Please design the slowest double gear in a small toy gearbox. It drives the output wheel, so it carries the most load of the free-running gears.

It turns on a fixed steel pin of 1.0 mm. Heights count from the gearbox floor. The driving pinion has 9 teeth, module 0.3, shift +0.3, and spans 3.75 to 5.6 mm. The output wheel has 27 teeth, module 0.4, shift −0.3, and spans 0.2 to 3.7 mm. Both are PA6 and share one axis, 7.2 mm from the pin. Another gear on our pin begins at 5.45 mm. The room is 13.4 mm wide, with the pin in its middle.

It runs at about 360 rpm in grease. The output's clutch slips at 50 mN m, which is 19 mN m here, losses included. We need 20,000 a year.

Both partners are PA6, and both meshes are slow and heavily loaded. Acetal is the choice here, because unlike plastics wear each other less than like ones.

With 7.2 mm between the axes, the wheel gets 39 teeth of module 0.3 and the pinion 9 of module 0.4, with shifts opposite to their partners'. The wheel is 12.1 mm across and fits the 13.4 mm room.

The pinion sets the strength. On its 1.8 mm pitch radius, 19 mN m makes 10.6 N. Over 3.5 mm of face, with a form factor of 0.3, that is 10.6 / (3.5 × 0.4 × 0.3) = 25 MPa, which acetal stands. The wheel's load is lighter, and 1.5 mm of face is enough.

The gear is 5.35 mm long and stands on the floor, so it needs no collar. Its bore is 1.04 mm. The gate sits in a 0.3 mm well on the wheel's upper face, clear of the gear above.

CAD program (build123d, mm):

```python
"""Last cluster. Z = 0 is the wheel's upper face, 5.4 mm over the gearbox floor; the pinion points down and ends 0.05 mm over the floor."""

import math
from build123d import *

U = 8.0                             # twice this cuts the bore right through
END_GAP = 0.1                       # end play of the gear, half of it under the pinion
PRESSURE_ANGLE = 20
STAGES = [(0.3, 8, 18, 0.8), (0.3, 8, 40, 0.8), (0.3, 9, 39, 1.5), (0.4, 9, 27, 3.5)]   # from the motor on: module, teeth of pinion and wheel, face width
GEAR_SHIFT, GEAR_BACKLASH, GEAR_GAP, GEAR_TOP = 0.3, 0.05, 0.2, -2.15
IDLER_PIN_D = 1.0
GEAR_PIN_PLAY = 0.04
GATE_WELL_D, GATE_WELL = 1.1, 0.3   # a well in each wheel keeps the gate's vestige off its neighbours
Z = Vector(0, 0, 1)


def tan(angle):
    return math.tan(math.radians(angle))


def polar(radius, angle, about=(0, 0)):
    return about[0] + radius * math.cos(math.radians(angle)), about[1] + radius * math.sin(math.radians(angle))


def teeth(module, count, thickness, tip_r, root_r, turn=0.0, rounded=0.0):
    """Outline of an involute gear with a tooth on +X, turned by so many teeth; thickness on the pitch circle. rounded: depth of its round roots."""
    pitch_r = module * count / 2
    base_r = pitch_r * math.cos(math.radians(PRESSURE_ANGLE))
    roll = lambda r: math.degrees(math.sqrt(max(r * r / base_r**2 - 1, 0)) - math.acos(min(base_r / r, 1)))
    half = lambda r: math.degrees(thickness / 2 / pitch_r) + roll(pitch_r) - roll(r)
    foot_r = root_r + rounded
    start_r = max(base_r, foot_r)
    with BuildSketch() as shape:
        with BuildLine():
            for k in range(count):
                mid, pitch = (k + turn) * 360 / count, 360 / count
                for side in (-1, 1):
                    ThreePointArc(*[polar(r, mid + side * half(r)) for r in (start_r, (start_r + tip_r) / 2, tip_r)])
                    if foot_r < base_r:
                        Line(*[polar(r, mid + side * half(r)) for r in (foot_r, base_r)])
                Line(polar(tip_r, mid - half(tip_r)), polar(tip_r, mid + half(tip_r)))
                ThreePointArc(polar(foot_r, mid + half(foot_r)), polar(root_r, mid + pitch / 2), polar(foot_r, mid + pitch - half(foot_r)))
        make_face()
    return shape.sketch


LEVELS = [GEAR_TOP - sum(face + GEAR_GAP for *_, face in STAGES[:k]) for k in range(len(STAGES) + 1)]    # each wheel's top, and the floor, from a plane 9.55 mm over the floor


def pinion_teeth(stage):
    """The pinion of a stage, with a tooth on +X."""
    module, count, _, _ = STAGES[stage]
    radius, thickness = module * (count / 2 + GEAR_SHIFT), module * (math.pi / 2 + 2 * GEAR_SHIFT * tan(PRESSURE_ANGLE))
    return teeth(module, count, thickness, radius + module, radius - 1.2 * module, rounded=0.7 * module)


def wheel_teeth(stage):
    """The wheel of a stage, with a gap on +X; the backlash comes off its teeth."""
    module, _, count, _ = STAGES[stage]
    radius, thickness = module * (count / 2 - GEAR_SHIFT), module * (math.pi / 2 - 2 * GEAR_SHIFT * tan(PRESSURE_ANGLE)) - GEAR_BACKLASH
    return teeth(module, count, thickness, radius + 0.9 * module, radius - 1.2 * module, 0.5, 0.5 * module)


def gate_at(stage):
    """Where a wheel's gate well lies: half way out to its teeth."""
    module, _, count, _ = STAGES[stage]
    return 0, module * count / 4


stage = 2
pin_d = IDLER_PIN_D

wheel, pinion = wheel_teeth(stage), pinion_teeth(stage + 1)
with BuildPart() as part:
    extrude(wheel, STAGES[stage][-1], dir=-Z)
    extrude(pinion, LEVELS[stage] - LEVELS[stage + 2] - END_GAP / 2, dir=-Z)
    Cylinder((pin_d + GEAR_PIN_PLAY) / 2, 2 * U, mode=Mode.SUBTRACT)
    with Locations(gate_at(stage)):
        Cylinder(GATE_WELL_D / 2, 2 * GATE_WELL, mode=Mode.SUBTRACT)

result = part.part
```
